Roof and left side (seen from the rear) of a chiller's case are wanted as one piece, 3,000 a year, which lifts off for service together with the right side; that is a separate piece, meets it at x 128, and is joined to it by spot welds to a strip under the seam and to the handles' beams. In mm, x from the centreline, y from the rear panel's face, z from the ground, the case is 290 × 550 with its roof at 401; M4 threads lie at z 29, 196 and 363 and in the roof at x 0, all at y 11 and 539, and in the base at z 21, y 152 and 398. Handles take M6 screws at x ±86, y 52 and 498, and beams pass half their 350 N pull to each side; a 40 hole at (0, 332) takes the filler grommet, and a 232×313 filter door stands in the side on a sill at z 51, centred on y 373.

One sheet with a single 90° bend gives both roof and side, and its free roof edge forms the straight seam. I choose 1.21 mm steel, punched on a turret and bent, since 3,000 a year would not repay a press tool this large. It is powder coated only after the spot welding, as powder would keep the current from the welds. The door's window is 233.2 × 314 mm, which leaves 0.6 mm at each side of the door and 1 mm above it. Round the window stay 36 mm of sheet above and 40 mm below, so the side remains a closed frame. The screw holes are 5 mm for M4, so the cover still goes on when panels and base are half a millimetre out of line. The side takes 175 N of a handle's pull. Even if one screw carried all of it, the bearing stress would be 175 / (4 × 1.21) = 36 MPa, which mild steel stands easily. The sheet runs 1 mm past the panel at each end.

The model, in OpenSCAD:

```openscad
// Cover.

$fn = 96;

WIDTH = 290;
LENGTH = 550;
TOP = 401;
T = 1.21;  // all sheet steel; the inside radius of bends is the same
OVERHANG = 1;
FOOT_H = 12;
BOTTOM = FOOT_H - T;
SCREW_IN = 11;
SCREW_ZS = [29, 196, 363];  // cover screws in the panels
SILL_YS = [152, LENGTH - 152];
SILL_Z = 21;  // cover screws in the base
SEAM_X = WIDTH / 2 - 17;
HANDLE_YS = [52, LENGTH - 52];
HANDLE_PITCH = 172;
DOOR_Y = 373;
DOOR_W = 232;
DOOR_SILL = 51;
DOOR_TOP = 364;
DOOR_GAP = 0.6;
HEAD_GAP = 1;
FILL_HOLE = 40;
FILL_Y = 332;
HANDLE_SCREWS = [for (y = HANDLE_YS, s = [-1, 1]) [s * HANDLE_PITCH / 2, y]];
eps = 0.01;

ends = [SCREW_IN, LENGTH - SCREW_IN];

module rod(d, z0, z1, at = [[0, 0]]) {
    for (p = at)
        translate([p[0], p[1], z0])
            cylinder(d = d, h = z1 - z0);
}

// Area under the sheet, with its upper left corner rounded about the bend's centre.
module under(r, over = 0) {
    x = -WIDTH / 2 + 2 * T;
    z = TOP - 2 * T;
    hull() {
        translate([x, z])
            circle(r);
        polygon([
            [x - r, BOTTOM - over],
            [SEAM_X + over, BOTTOM - over],
            [SEAM_X + over, z + r]
        ]);
    }
}

// Bent sheet: the side and the top.
module folded() {
    translate([0, LENGTH + OVERHANG, 0])
        rotate([90, 0, 0])
            linear_extrude(LENGTH + 2 * OVERHANG)
                difference() {
                    under(2 * T);
                    under(T, over = 1);
                }
}

module side_openings() {
    translate([DOOR_Y - DOOR_W / 2 - DOOR_GAP, DOOR_SILL])
        square([DOOR_W + 2 * DOOR_GAP, DOOR_TOP + HEAD_GAP - DOOR_SILL]);
    for (y = ends, z = SCREW_ZS)
        translate([y, z])
            circle(2.5);
    for (y = SILL_YS)
        translate([y, SILL_Z])
            circle(2.5);
}

module cover() {
    difference() {
        folded();
        rotate([90, 0, 90])
            linear_extrude(2 * WIDTH, center = true)
                side_openings();
        rod(5, TOP - T - eps, TOP + eps, [for (y = ends) [0, y]]);
        rod(6.6, TOP - T - eps, TOP + eps, HANDLE_SCREWS);
        rod(FILL_HOLE, TOP - T - eps, TOP + eps, [[0, FILL_Y]]);
    }
}

cover();
```
